Design one middle link of a tendon-driven finger built like a langoustine's tail: its front slides under one shell, and its rear covers the next link. Datum: the front hinge's axis, x toward the fingertip, z toward the back.

- Front neighbour: a shell 14.2 mm wide and 6.3 high inside, whose rim reaches 2.5 mm past the axis. A 2 x 18 mm pin runs in its ears and must be held fast here. Travel -8 to +17 degrees, with a stop at each end against that rim.
- Rear neighbour: hinged at x = 10.5 on another 2 x 18 mm pin, which it holds. Its lip is 13.2 mm wide with a 5.5 mm radius. Travel 0 to 31 degrees, with its stops against this link's rim, 2.5 mm past that hinge's axis.
- Tendon: 0.6 mm line, 7.3 mm below the front axis, pulling with up to 40 N.
- Elastic: 1 mm cord, tied down on the back.
- Yearly need: 20, two in each gripper.

The link has two unlike ends, joined by a narrow neck. In front, a rounded lip 13.6 mm wide with a 6 mm radius turns inside the neighbour with 0.3 mm of play, and holds the knurled pin in a reamed 2 mm hole. Behind, a 1.2 mm shell covers the next lip, with knobs on its ears to lengthen the pin's bearing.

The shell's front edge makes both stops. Its upper part meets the neighbour's rim at -8 degrees, and the side plates meet it at +17. The corner between them is cut by 1.2 mm so that it cannot catch in passing.

Under the lip, a 3 mm rib carries the tendon through a 1.2 mm eye with eased mouths. PETG is printed along the finger's length, so the layers lie across the neck, where they are weakest. A web 3.4 mm thick closes the neck and ties lip and rib to the shell. The belly behind it stays open, which lets the print's supports out.

CAD program (build123d, mm):

```python
"""Segment 3 of the finger: k = 2, as k counts from 0 at the root. J1 to J6 are the finger's hinges, for which j counts from 0; this link lies between J2, at the origin, and J3."""

import math
from build123d import *

WALL, PLAY, LAP, RELIEF = 1.2, 0.3, 2.5, 0.3
PITCH = (25.5, 7.5, 10.5, 9.5, 9, 12.5)  # from where the two fingers' root axes meet to J1, then J1 to J2 ... J5 to J6
BACK = (7.5, 7.5, 7, 6.4, 5.6, 4.8)  # height of the back over J1 to J6
HALF = (8.2, 8.3, 8.1, 7.3, 7.1, 6.1)  # half the width at J1 to J6
PIN_L = (18, 18, 18, 16, 16, 14)
KNOB_R, KNOB_TAPER = 1.7, 15  # the knob on each ear, in which the pin ends flush
HEEL_CUT, CUT_HEELS = 1.2, 4  # off the corner between the stop faces of J1 to J4, so that every heel passes its neighbour with 0.2 or more to spare
PIN_D = 2
PIN_RUN = 2.1
OPEN = (-16, -8, 0, 2, -6, -14)  # bend of J1 to J6 where the back plates butt
SHUT = (8, 17, 31, 35, 39, 33)  # and where the side plates butt, or at J1 the ribs: the last two links hook under what they hold
EYE = (8.3, 8.2, 7.3, 6.8, 6.2, 5.2, 3.7)  # tendon under the hinge line, root to fan
EYE_D, EYE_SINK_D, EYE_SINK, RIB_RIM, RIB_FROM, RIB_TO = 1.2, 1.7, 0.15, 1.6, 0.3, 3.3  # belly rib
WEB_FROM, WEB_TO, WEB_GRIP = 1.4, 4.8, (1.6, 0.5, 0.3)  # a web across the neck ties lip and rib to the shell; how far it reaches into them at the sides, above and below
LIP = ((-1.2, 7), (-2.4, 2), (-2.4, -1.5), (0.2, -7))  # front edge of the lip that slides under the neighbour
BELLY = (None, 19, 18.5, 16.5, 14, 12, 9)  # depth at which the side plates would meet
PLATE_SWELL = 0.62  # the hollow is so much shallower, and the plates thicken toward their tips
PLATES = {1: (7.5, (0.6, -10.4), (9, -11.9), -10.7),
          2: (6.5, (6.9, -9.8), (12, -12), -11),
          3: (6.5, (8.4, -8.3), (11.2, -9.7), -9),
          4: (5, (8.1, -6.7), (10.8, -7.9), -7.3),
          5: (3.5, (8.1, -5.3), (10.8, -6.3), -4.4)}
LASH_X = (None, 4.1, 6, 6, 6, 6, 6)  # where the elastic is tied down
LASH_Y = 1.1
LASH_HOLE = 0.8
FAN_WAIST = (5.9, 4.6)


def section(half, top, bottom):
    """A shell's outline across its length: half an ellipse above the hinge line, and half of another below."""
    turns = [math.radians(a) for a in range(-90, 270, 15)]
    points = [Vector(half * math.cos(t), (top if math.sin(t) > 0 else bottom) * math.sin(t)) for t in turns]
    return Face(Wire([Edge.make_spline(points, periodic=True, parameters=list(range(len(points) + 1)))]))


def hull(rows, ruled=False):
    """A body along x through rows of (x, half width, height, depth)."""
    return Solid.make_loft([(Plane.YZ.offset(x) * section(*sizes)).outer_wire() for x, *sizes in rows], ruled)


def grown(rows, by):
    return [(x, *(size + by for size in sizes)) for x, *sizes in rows]


def rim(bend, z):
    """The point at height z on the neighbour's rim, when the hinge is bent so far."""
    return (LAP - z * math.sin(math.radians(bend))) / math.cos(math.radians(bend)), z


def heel(j):
    """Where the faces for the open stop and the shut stop of hinge j meet."""
    return rim(OPEN[j], LAP * math.sin(math.radians(OPEN[j] + SHUT[j]) / 2) / math.cos(math.radians(SHUT[j] - OPEN[j]) / 2))


def waist(k):
    """Half width and height of segment k at its lashing."""
    return FAN_WAIST if k == 6 else ((HALF[k - 1] + HALF[k]) / 2 + 0.15, (BACK[k - 1] + BACK[k]) / 2 + (0.4 if k == 1 else 0.1))


def knuckle(j, eye, rib=(RIB_FROM, RIB_TO), rib_rim=RIB_RIM):
    """The rounded lip that turns inside the neighbour at hinge j, with the belly rib under it."""
    half, radius = HALF[j] - WALL - PLAY, BACK[j] - WALL - PLAY
    with BuildPart() as part:
        with BuildSketch():
            Ellipse(radius, half + 0.05)
            Rectangle(radius + 1, 2 * half, align=(Align.MAX, Align.CENTER), mode=Mode.INTERSECT)
        revolve(axis=Axis.Y)
        with BuildSketch(Plane.XZ):
            Polygon(*LIP, (rib[1], -7), (rib[1], -1.2), (7, -1.2), (7, 7), align=None)
        extrude(amount=10, both=True, mode=Mode.INTERSECT)
        with BuildSketch(Plane.YZ.offset(rib[0])):
            with Locations((0, -eye / 2 - 0.4)):
                Ellipse(half - 1.1, eye / 2 + rib_rim - 0.4)
        extrude(amount=rib[1] - rib[0])
    return part.part


def throat(j, eye):
    """The hollow in the lip: half width, height and depth."""
    half, radius = HALF[j] - WALL - PLAY, BACK[j] - WALL - PLAY
    top = radius * math.sin(math.acos(LAP / radius) + math.radians(OPEN[j])) - WALL
    return min(half - 1.8, half * math.sqrt(1 - (LAP / radius) ** 2) - WALL), top, min(eye - RIB_RIM - 0.2, radius - 1.7)


def plated(rows, outline, pads):
    """The body through the rows, cut to its side outline, with raised pads."""
    with BuildPart() as plate:
        add(hull(rows))
        extrude(outline, amount=12, both=True, mode=Mode.INTERSECT)
    with BuildPart() as relief:
        add(hull(grown(rows, RELIEF)))
        extrude(pads, amount=12, both=True, mode=Mode.INTERSECT)
    return plate.part + relief.part


def keel(start, stop, width):
    """A leaf-shaped ridge on a side plate."""
    middle = Vector(start).add(Vector(stop)) / 2
    across = (Vector(stop) - Vector(start)).normalized().rotate(Axis.Z, 90) * width
    return Face(Wire([Edge.make_three_point_arc(start, middle - across * 0.35, stop), Edge.make_three_point_arc(stop, middle + across * 0.65, start)]))


def knobs(j, x):
    """The two knobs on the ears of hinge j."""
    high = PIN_L[j] / 2 - HALF[j] + WALL
    with BuildPart() as part:
        with Locations(*[Pos(x, side * PIN_L[j] / 2, 0) * Rot(-90 * side, 0, 0) for side in (-1, 1)]):
            Cone(KNOB_R + high * math.tan(math.radians(KNOB_TAPER)), KNOB_R, high, align=(Align.CENTER, Align.CENTER, Align.MAX))
    return part.part


def pin_hole(x, d):
    return Solid.make_cylinder(d / 2, 24, Plane((x, -12, 0), z_dir=(0, 1, 0)))


def eye_hole(k, front=RIB_FROM, rear=RIB_TO, mouth=EYE_SINK_D):
    """The tendon's eye through a rib, countersunk on both faces, with the tool's way to it; mouth is the rear one's size."""
    bore, sink = EYE_D / 2, EYE_SINK_D / 2
    with BuildPart() as part:
        with BuildSketch(Plane.XY.offset(-EYE[k])):
            Polygon((-LAP, 0), (rear, 0), (rear, mouth / 2), (rear - EYE_SINK, bore), (front + EYE_SINK, bore), (front, sink), (-LAP, sink), align=None)
        revolve(axis=Axis((0, 0, -EYE[k]), (1, 0, 0)))
    return part.part


def lash_holes(k):
    return [Solid.make_cylinder(LASH_HOLE / 2, 4, Plane((LASH_X[k], y, waist(k)[1] - 2))) for y in (-LASH_Y, LASH_Y)]


k = 2

j, length, end, deep = k - 1, PITCH[k], PITCH[k] + LAP, BELLY[k]
knee, bulge, tip, foot = PLATES[k]
rows = [(1.5, HALF[j] - 0.9, BACK[j] - 0.9, deep), (3.5, HALF[j] - 0.3, BACK[j] - 0.35, deep), (LASH_X[k], *waist(k), deep), (length, HALF[k], BACK[k], deep), (end + 0.5, HALF[k] - 0.1, BACK[k] - 0.1, deep)]
room = [(-3, *throat(j, EYE[k])), (3.9, *throat(j, EYE[k])), *grown([(*row[:3], PLATE_SWELL * deep + WALL) for row in ((LASH_X[k] - 0.5, *waist(k)), *rows[3:])], -WALL)]
with BuildSketch(Plane.XZ) as outline:
    with BuildLine():
        Polyline(tip, (end, foot), (end, 10), rim(OPEN[j], 10), heel(j), rim(SHUT[j], -knee))
        ThreePointArc(rim(SHUT[j], -knee), bulge, tip)
    make_face()
    if j < CUT_HEELS:
        chamfer(outline.vertices().sort_by_distance((*heel(j), 0))[0], HEEL_CUT)
with BuildSketch(Plane.XZ) as pads:
    with Locations((LASH_X[k] - 0.6, 0.9)):
        RectangleRounded(1.4, 10, 0.6, align=(Align.MAX, Align.MIN))
    with Locations((LASH_X[k] + 0.6, 1.7)):
        RectangleRounded(end - LASH_X[k] - 1.9, 10, 1.6, align=(Align.MIN, Align.MIN))
    add(keel((min(length - 2.4, 7.4), -1.2), (tip[0] - 0.5, tip[1] + 1.8), 1.5))
with BuildPart() as part:
    add([plated(rows, outline.sketch, pads.sketch), knobs(k, length)])
    add(knuckle(j, EYE[k]))
    add(hull(room, ruled=True), mode=Mode.SUBTRACT)
    extrude(Plane.YZ.offset(RIB_TO) * section(room[0][1] + 0.6, 0.8, deep - WALL), amount=end, dir=(1, 0, 0), mode=Mode.SUBTRACT)  # the belly is open behind the rib
    extrude(Plane.YZ.offset(WEB_FROM) * section(*(size + grip for size, grip in zip(throat(j, EYE[k]), WEB_GRIP))), amount=WEB_TO - WEB_FROM, dir=(1, 0, 0))
    add([pin_hole(0, PIN_D), pin_hole(length, PIN_RUN), eye_hole(k), *lash_holes(k)], mode=Mode.SUBTRACT)

result = part.part
```
